One in each of 40 machines a year holds a door lock and a shutter lock on the inner face of a guard's 30 mm upright, whose M5 nut slot runs 15 mm behind the guard's front. Measured back from that front and up from a datum, the door lock (146 mm high) has screw holes at (63, -102), (33, -102) and (48, -192), and its mouth, 2.5 to 24 mm off its base, takes a 14 mm tongue centred 18 mm from the upright; the shutter lock, 18 mm thick, has holes at (53, -20) and (53, 80) and must end 5 mm short of a socket 27 mm from the upright. Each lock may hold 1000 N, outward on the tongue or upward on the shutter; the closed door's back lies 5 mm behind the front, its edge 2 mm from the upright.

Both locks must meet their counterparts from one slotted upright, so one flat plate carries them: 64 × 299 mm, laser-cut from S235 and zinc-plated.

- Thickness, 4 mm: it puts the door lock's mouth 6.5 to 28 mm from the upright, round a tongue that lies at 11 to 25. The shutter lock ends at 22 mm, which leaves the 5 mm gap.
- Front edge: it stands 8 mm behind the guard's front, so the door's back clears it by 3 mm.
- Lock holes: they are tapped M5, because the upright leaves no room for a nut behind the hole at 33.
- Fixing: three 5.5 mm holes lie over the slot, two of them beside the door lock. An outward pull bends the plate there with 1000 N × 16 mm = 16 N m. Over 146 mm less two holes, 135 × 4²/6 = 360 mm³, that is 44 MPa on average.
- Upward pull: friction must hold it, which takes at least 1000/(3 × 0.15) = 2200 N of clamping force per screw and is to be tested.

CAD program (build123d, mm):

```python
"""Interlock plate. It carries the door's lock and the shutter's switch; x points out of the guard."""

from build123d import *

PROFILE = 30
SHUTTER_STROKE = 200
SHUTTER_ARM_UP = 230
SWITCH_PITCH = 56
SWITCH_Z = -53
SWITCH_UP = SHUTTER_ARM_UP - SHUTTER_STROKE
SHUTTER_LOCK_PITCH = 100
INTERLOCK_T, INTERLOCK_UP, INTERLOCK_Z, INTERLOCK_SCREWS = 4, (-209, 90), (-72, -8), (-200, -110, 50)
LOCK_AT = (-70, -48)
LOCK_HOLES = [(-15, -32), (15, -32), (0, -122)]
TONGUE_PITCH = 24
ADD, CUT = Mode.ADD, Mode.SUBTRACT
X, Y, Z = Vector(1, 0, 0), Vector(0, 1, 0), Vector(0, 0, 1)
ORIGIN = [(0, 0, 0)]


def aim(at, way, across=None):
    """A place whose z points along way."""
    return Plane(origin=at, z_dir=way, x_dir=across or (Y if abs(Vector(way).X) > 0.9 else X - Vector(way) * Vector(way).X)).location


def boss(d, length, places=ORIGIN, way=Z, mode=ADD):
    with Locations(*[aim(p, way) for p in places]):
        Cylinder(d / 2, length, align=(Align.CENTER, Align.CENTER, Align.MIN), mode=mode)


def drill(d, depth, places=ORIGIN, way=Z):
    boss(d, depth, places, way, CUT)


def outline(corners):
    """A sketch through corners (u, v) or (u, v, radius)."""
    points = [c[:2] for c in corners]
    turn = sum(a[0] * b[1] - b[0] * a[1] for a, b in zip(points, points[1:] + points[:1]))
    with BuildSketch(mode=Mode.PRIVATE) as shape:
        Polygon(*(points if turn > 0 else points[::-1]), align=None)
        for u, v, radius in (c for c in corners if len(c) > 2):
            fillet(shape.vertices().sort_by_distance((u, v, 0))[0], radius)
    return shape.sketch


def prism(sketch, start, end, plane=Plane.XY, mode=ADD):
    extrude(plane.offset(start) * sketch, amount=end - start, dir=plane.z_dir, mode=mode)


SWITCH_HOLES, SHUTTER_LOCK_HOLES, TONGUE_HOLES = ([(0, s * pitch / 2) for s in (-1, 1)] for pitch in (SWITCH_PITCH, SHUTTER_LOCK_PITCH, TONGUE_PITCH))

on_part = lambda holes, out, up: [(out + x, up + y, 0) for x, y in holes]
with BuildPart() as plate:
    prism(outline([(INTERLOCK_Z[a], INTERLOCK_UP[b], 3) for a, b in ((0, 0), (1, 0), (1, 1), (0, 1))]), 0, INTERLOCK_T)
    drill(5.5, INTERLOCK_T, [(-PROFILE / 2, y, 0) for y in INTERLOCK_SCREWS])
    drill(5, INTERLOCK_T, on_part(SHUTTER_LOCK_HOLES, SWITCH_Z, SWITCH_UP) + on_part(LOCK_HOLES, *LOCK_AT[::-1]))  # M5

result = plate.part
```
